This is the main spring of a low prosthetic foot: it carries the leg at its rear, bends at push-off and must let the sole follow a 5 degree cross slope. Take as datum the point midway between two forefoot bolts, on the flat underside where a heel spring is clamped; 8 mm sleeves pass through 16 mm to each side. The leg's adapter, 49 mm wide, sits on top 103 mm behind and 13.4 mm above the datum, on a face that rises 9 degrees rearward; from there, along the slope, two M8 screws lie 7 mm behind and 28 apart, and two 4 mm dowels 19 mm behind and 13 apart. The toe end enters a shell slot 66 mm ahead, 11 mm up. The ground pushes about 48 mm ahead with 1,330 N for two million steps and 4,480 N once, and should bend the forefoot by 10 mm or more in a step; 600 a year, in a workshop that has a heated press but no autoclave.

A spring that bends this far needs carbon and epoxy laminate, about 92 GPa in bending and good for 0.45% strain over two million steps. The waist, 6.2 mm thick and 90 mm behind the load, sees 120 N m over 346 mm³: 346 MPa, or 0.38%. The single 4,480 N brings 403 N m and 1.27% at the face, more than the 1.15% that lengthwise carbon bears in compression. So the outer 0.6 mm of each face must be glass cloth, carbon twill and two carbon plies slanted 15 degrees either way; the lengthwise plies begin under them, where the strain is 1.02%. The twill may craze at that load. The rear is 8 mm thick. Round the sleeves it is 7, because the holes take 16 mm of width; there 64 N m gives 0.22%. The toe thins to 3 mm.

A 2 mm split from the toe lets the halves bend separately. It ends in a 4 mm eye behind the adapter's screws, past the bending, and its mouth is rounded. The blank is cured in a hot mould, then drilled, reamed and routed to a symmetric outline 56 mm wide.

Bakelite is listed because blanks of it prove the mould and cutters. It would break at these stresses and must never be worn.

The model, in CadQuery:

```python
"""Keel."""

import math
import cadquery as cq

KEEL_RISE = 9  # degrees by which the keel's rear rises from the flat underside at the bolts
KEEL_REAR, KEEL_TIP = -137, 66
KEEL_T_REAR, KEEL_T_LAND, KEEL_T_TIP = 8, 7, 3  # a waist of 6.2 lies between the rear and the land, which is built up round the bolts' holes
KEEL_KNEE, KEEL_KNEE_Z, KEEL_KNEE_R, KEEL_UNDER_R = -54.3, 5.7, 200, 300  # the corner of the top that is rounded to the waist
LAND_REAR, LAND_REAR_R, LAND_TOP_FRONT, LAND_FRONT = -14, 100, 28, 12  # the land's ends on top, and its front end underneath
TOE_LIFT = 7
KEEL_PLAN = [(KEEL_REAR, 22, 20), (-70, 28, 400), (24, 28, 125), (KEEL_TIP, 13, 17)]  # corners: x, half width, radius
SPLIT = 2
KEEL_MOUTH_R = 1.5
KEEL_SPLIT_END = -115  # just behind the adapter's screws, where moment and shear have ended
SPLIT_EYE = 4  # a drilled end keeps the split from running on
BOLT_PITCH = 32
NUT_HOLE = 8
LEG_AXIS = -103  # where the leg's axis meets the keel's top
SCREW_PITCH = 28
SCREW_BACK = 7
SCREW_HOLE = 8.4
DOWEL_PITCH = 13
DOWEL_BACK = 19
DOWEL_D = 4
DOWEL_PLAY = 0.03


def tan(degrees):
    return math.tan(math.radians(degrees))


def cos(degrees):
    return math.cos(math.radians(degrees))


def rounded_line(plane, start, corners, end):
    """A line from start to end with each corner (two coordinates and a radius) rounded."""
    path = cq.Workplane(plane).moveTo(*start)
    points = [cq.Vector(*p[:2]) for p in (start, *corners, end)]
    for before, corner, after, (_, _, radius) in zip(points, points[1:], points[2:], corners):
        back, onward = (before - corner).normalized(), (after - corner).normalized()
        reach = radius / math.tan(back.getAngle(onward) / 2)
        arc_start, arc_end = corner + back * reach, corner + onward * reach
        path = path.lineTo(arc_start.x, arc_start.y).tangentArcPoint((arc_end.x, arc_end.y), relative=False)
    return path.lineTo(*end)


def above_face(rear_z, corners, front, tip_z):
    """The space above the keel's top or underside, which has a slope, knee, land and toe."""
    return (
        rounded_line("XZ", (KEEL_REAR, rear_z), corners, front)
        .tangentArcPoint((KEEL_TIP, tip_z), relative=False)
        .lineTo(KEEL_TIP, 50)
        .lineTo(KEEL_REAR, 50)
        .close()
        .extrude(40, both=True)
    )


def keel_laminate():
    """The laminate between its two faces."""
    rear_z, tip_z = KEEL_KNEE_Z + (KEEL_KNEE - KEEL_REAR) * tan(KEEL_RISE), KEEL_T_LAND + TOE_LIFT
    under_z = rear_z - KEEL_T_REAR / cos(KEEL_RISE)
    top = above_face(rear_z, [(KEEL_KNEE, KEEL_KNEE_Z, KEEL_KNEE_R), (LAND_REAR, KEEL_T_LAND, LAND_REAR_R)], (LAND_TOP_FRONT, KEEL_T_LAND), tip_z)
    under = above_face(under_z, [(KEEL_REAR + under_z / tan(KEEL_RISE), 0, KEEL_UNDER_R)], (LAND_FRONT, 0), tip_z - KEEL_T_TIP)
    return under.cut(top)


def plan_view(corners):
    """A spring's outline from above, alike on both sides."""
    around = [(x, -y, r) for x, y, r in corners] + corners[::-1]
    rear = (corners[0][0], 0)
    return rounded_line("XY", rear, around, rear).close()


def spring_blade(laminate, corners, split_end, tip, mouth_r):
    """A cured laminate, routed to its outline, split from one end and reamed for the sleeve nuts."""
    split = (
        cq.Workplane("XY")
        .moveTo(split_end, 0)
        .lineTo(split_end, SPLIT / 2)
        .lineTo(tip - mouth_r, SPLIT / 2)
        .tangentArcPoint((tip, SPLIT / 2 + mouth_r), relative=False)
        .lineTo(tip, 0)
        .close()
        .extrude(50, both=True)
        .mirror("XZ", union=True)
    )
    eye = cq.Workplane("XY").center(split_end, 0).circle(SPLIT_EYE / 2).extrude(50, both=True)
    nut_holes = cq.Workplane("XY").rarray(1, BOLT_PITCH, 1, 2).circle(NUT_HOLE / 2).extrude(50, both=True)
    return laminate.intersect(plan_view(corners).extrude(50, both=True)).cut(split).cut(eye).cut(nut_holes)


KEEL_SEAT = cq.Plane(cq.Location((LEG_AXIS, 0, KEEL_KNEE_Z + (KEEL_KNEE - LEG_AXIS) * tan(KEEL_RISE)), (0, 1, 0), KEEL_RISE))
SCREW_SPOTS = [(-SCREW_BACK, side * SCREW_PITCH / 2) for side in (-1, 1)]
DOWEL_SPOTS = [(-DOWEL_BACK, side * DOWEL_PITCH / 2) for side in (-1, 1)]

blade = spring_blade(keel_laminate(), KEEL_PLAN, KEEL_SPLIT_END, KEEL_TIP, KEEL_MOUTH_R)
screw_holes = cq.Workplane(KEEL_SEAT).pushPoints(SCREW_SPOTS).circle(SCREW_HOLE / 2).extrude(50, both=True)
dowel_holes = cq.Workplane(KEEL_SEAT).pushPoints(DOWEL_SPOTS).circle((DOWEL_D + DOWEL_PLAY) / 2).extrude(50, both=True)

result = blade.cut(screw_holes).cut(dowel_holes)
```
